A servo motor's power connector needs a raised, watertight housing on the frame. Take the frame's flat top as zero height, and the connector's axis as centre; y points to the motor's front.

The flat is 51 mm wide and ends at y = -23; a seal must lie on it. Above the rear joint the box may reach y = -33, and a label starts at y = 26.5. The frame has M3 threads at the corners of a 27 mm square. A lead window, 19.4 x 12.6, is centred at y = -10.5. An earth screw at (12.5, -1) has an 8 mm head and stands 5 mm high.

The connector has a 35 mm square flange, holes on the same 27 mm square, a 22 mm body and solder cups reaching 11 mm below the flange. Its flange may sit up to 25 mm high. Four 2 mm leads need one slack turn inside. The housing must be earthed to the frame. 20,000 a year.

Height comes from the leads. With the flange 22.2 mm up, the solder cups end 11.2 mm above the frame and leave 6 mm over the earth screw. The box itself is 20.25 mm high; gaskets make up the rest.

It is die-cast in A380, with the foot, feet and top milled. Four 4 mm feet stand 1.15 mm below the sealing face. They pass through a 1.5 mm gasket and rest on bare frame, which sets the squeeze at 23% and earths the box.

The foot is 41 x 47 mm. It passes the frame's end by 0.5 mm, but its opening stops at y = -20, so 3 mm of seal still lies on the flat. The top narrows to 39.6 x 39 mm, enough for the flange, and has a 23 mm hole for the connector's body. The inside is a cross: its arms hold window, earth screw and leads, and the filled corners guide long M3 screws that clamp connector and box together.

The model, in CadQuery:

```python
"""Power box. z = 0 is its sealing face, 1.15 mm above the frame's flat top; the two LEVEL heights count from the frame."""

import math
import cadquery as cq

STOCK = 0.5  # on die-cast faces that are machined
DRAFT = 1.5
CLEARANCE_HOLE = {2.2: 2.4, 2.5: 2.7, 3: 3.4, 4: 4.5, 5: 5.5, 6: 6.6}
BOX_GASKET_GAP = 1.15
BOX_TOP_LEVEL = 21.4
BOX_SKIRT_LEVEL = 5.4
BOX_WALL = 3
BOX_H, BOX_SKIRT = BOX_TOP_LEVEL - BOX_GASKET_GAP, BOX_SKIRT_LEVEL - BOX_GASKET_GAP
BOX_FOOT, BOX_WAIST, BOX_TOP, BOX_SHOULDER, BOX_CORNER = (41, 47), (40.4, 43), (39.6, 39), 1.5, 2
BOX_HOLE_D = 23
BOX_POST_D = 7.6
BOX_STOP, BOX_STOP_D = (16, 19), 4  # four bare feet pass through the gasket and are clamped on the bare frame: they earth the box
POWER_SHELL = dict(thread=28.6, bore=24, square=35, holes=27, body=22)  # shell 18, 1 1/8-18 UNEF
SHELL_BODY_H = 7


def square_of(spacing):
    return [(x * spacing / 2, y * spacing / 2) for x, y in ((1, 1), (-1, 1), (-1, -1), (1, -1))]


def lean(height, degrees):
    return height * math.tan(math.radians(degrees))


BOX_STOPS = [(x * BOX_STOP[0], y * BOX_STOP[1]) for x, y in square_of(2)]


def block(width, length, radius):
    return cq.Sketch().rect(width, length).vertices().fillet(radius)


def core_pin(d, depth, angle):
    """A cored hole from z = 0 upward."""
    pin = cq.Workplane(obj=cq.Solid.makeCone(d / 2, d / 2 - lean(depth, angle), depth))
    return pin.faces(">Z").edges().fillet(0.6)


def box_room(width, length, post_d):
    """Inside of the power box at one level; the four screw posts are tied to the side walls."""
    inner = (POWER_SHELL["holes"] - post_d) / 2 + 0.1
    return (
        cq.Sketch()
        .rect(width, length)
        .push(square_of(POWER_SHELL["holes"] + 20 - post_d))
        .rect(20, 20, mode="s")
        .reset()
        .vertices(cq.selectors.BoxSelector((-inner, -inner, -1), (inner, inner, 1)))
        .fillet(post_d / 2)
        .reset()
        .vertices("<X or >X or <Y or >Y")
        .fillet(1)
    )


def loft_levels(levels):
    """A ruled loft through (z, sketch)."""
    sketches = [sketch.moved(cq.Location((0, 0, z))) for z, sketch in levels]
    return cq.Workplane().placeSketch(*sketches).loft(ruled=True)


BOX_PARTING, BOX_MOUTH = -STOCK, (BOX_FOOT[0] - 2 * BOX_WALL, BOX_FOOT[1] - 2 * BOX_WALL - 1)


def power_box_casting():
    top, roof, skirt = BOX_H + STOCK, BOX_H - BOX_WALL, 2 * lean(BOX_SKIRT, DRAFT)
    levels = [(BOX_PARTING, BOX_FOOT), (BOX_SKIRT, (BOX_FOOT[0] - skirt, BOX_FOOT[1] - skirt)), (BOX_SKIRT + BOX_SHOULDER, BOX_WAIST), (top, BOX_TOP)]
    casting = loft_levels([(z, block(*size, BOX_CORNER)) for z, size in levels])
    rooms = [(BOX_PARTING, *BOX_MOUTH, BOX_POST_D), (roof, BOX_TOP[0] - 2 * BOX_WALL - 0.5, BOX_TOP[1] - 2 * BOX_WALL + 1, BOX_POST_D + 1.4)]
    casting = casting.cut(loft_levels([(z, box_room(*room)) for z, *room in rooms]))
    pin = core_pin(4.4, roof - 2, DRAFT)
    for x, y in square_of(POWER_SHELL["holes"]):
        casting = casting.cut(pin.translate((x, y, BOX_PARTING)))
    return casting


machined = cq.Workplane().box(100, 100, BOX_H, centered=(True, True, False))
stops = cq.Workplane().pushPoints(BOX_STOPS).circle(BOX_STOP_D / 2).extrude(-BOX_GASKET_GAP)

result = (
    power_box_casting()
    .intersect(machined)
    .union(stops)
    .copyWorkplane(cq.Workplane("XY", origin=(0, 0, BOX_H)))
    .pushPoints([(0, 0)])
    .hole(BOX_HOLE_D, SHELL_BODY_H)
    .pushPoints(square_of(POWER_SHELL["holes"]))
    .hole(CLEARANCE_HOLE[3])
)
```
